Upright spindle of a castor under a small classroom robot. Heights are over the floor.

- The wheel carrier below has a cross-shaped hole from 8.2 to 15.8 mm, and turns with the spindle.
- A bush with a cross-shaped hole sits at 20.9 to 28.7 mm. It bears upward against the robot's fixed block.
- That block has a round 4.9 mm hole from 28.9 to 36.7 mm, in which the spindle turns without end.
- Above it, two more sleeves with cross-shaped holes go on: 36.85 to 40.75 mm, and 44.5 to 52.3 mm.
- Cross-shaped holes suit axles 4.8 mm over blades 1.8 mm thick.
- Load: up to 8.8 N upward from the carrier to the first bush, if the robot stands on one castor. Friction in the holes must not be relied on for this.
- All neighbours are pushed on by hand. 100,000 a year.

A plain cross axle would creep through its holes under the robot's weight, so this one has two stops. The lower flange starts 0.1 mm above the wheel carrier; the upper one ends at 20.9 mm, right under the bush. The load goes from carrier to flange, along the axle, and from flange to bush. Both flanges are 6.2 mm across and 1 mm thick, 0.7 mm proud of the blades all round.

The axle is 43.6 mm long, from 8.4 to 52.0 mm over the floor, so it fills the carrier's hole and the top sleeve to within 0.3 mm of their ends. The carrier slides on from below and the sleeves from above; the blades taper over the last 0.6 mm at both ends to help that.

Acetal suits blades that turn in a dry round hole. The mould parts along two blades, and the gate is in one end, away from the running faces.

The part in CadQuery (millimetres):

```python
"""Swivel axle, drawn about its middle: z = 0 lies 30.2 mm over the floor.
Two stop flanges carry the robot's weight from the bush above them to the wheel carrier below."""

import math
import cadquery as cq

SEAT_LEAD_IN = 0.4  # taper at the blades' ends: half its length; its depth on each side
PITCH = 8
BEAM_W = 7.6
BEAM_T = 7.8
AXLE_D, AXLE_BLADE, AXLE_SHORT = 4.8, 1.8, 0.4  # over the blades; a blade; under its length on the grid
LEAD_IN = 0.3
STOP_D, STOP_T = 6.2, 1  # flanges of the swivel axle
TYRE_D = 81.6
CASTOR_D = 24
REAR_LUG_Y = 8
AXLE_Z = TYRE_D / 2
SWIVEL_HOLES = 5.5


def polar(length, angle):
    return length * math.cos(math.radians(angle)), length * math.sin(math.radians(angle))


def cross(z, tight=0.0):
    """The section of an axle."""
    r, flank = (AXLE_D - tight) / 2, (AXLE_BLADE - tight) / 2
    tip = math.degrees(math.asin(flank / r))
    section = cq.Workplane("XY", origin=(0, 0, z)).moveTo(*polar(r, -tip))
    for blade in (0, 90, 180, 270):
        section = (
            section.threePointArc(polar(r, blade), polar(r, blade + tip))
            .lineTo(*polar(flank * math.sqrt(2), blade + 45))
            .lineTo(*polar(r, blade + 90 - tip))
        )
    return section.close().val()


def cross_axle(length):
    """A length of axle; its blades taper on all sides toward both ends."""
    half = (length * PITCH - AXLE_SHORT) / 2
    sections = [
        cross(-half, 2 * SEAT_LEAD_IN),
        cross(-half + 2 * LEAD_IN),
        cross(half - 2 * LEAD_IN),
        cross(half, 2 * SEAT_LEAD_IN),
    ]
    return cq.Workplane(obj=cq.Solid.makeLoft(sections, True))


SWIVEL_MIDDLE = CASTOR_D / 2 + (SWIVEL_HOLES - 1) * PITCH / 2 + AXLE_SHORT / 2  # over the floor

low = CASTOR_D / 2 + BEAM_W / 2 + 0.1 - SWIVEL_MIDDLE
high = AXLE_Z - REAR_LUG_Y - PITCH - BEAM_T / 2 - SWIVEL_MIDDLE

low_stop = cq.Workplane("XY", origin=(0, 0, low)).circle(STOP_D / 2).extrude(STOP_T)
high_stop = cq.Workplane("XY", origin=(0, 0, high)).circle(STOP_D / 2).extrude(-STOP_T)

result = cross_axle(SWIVEL_HOLES).union(low_stop).union(high_stop)
```
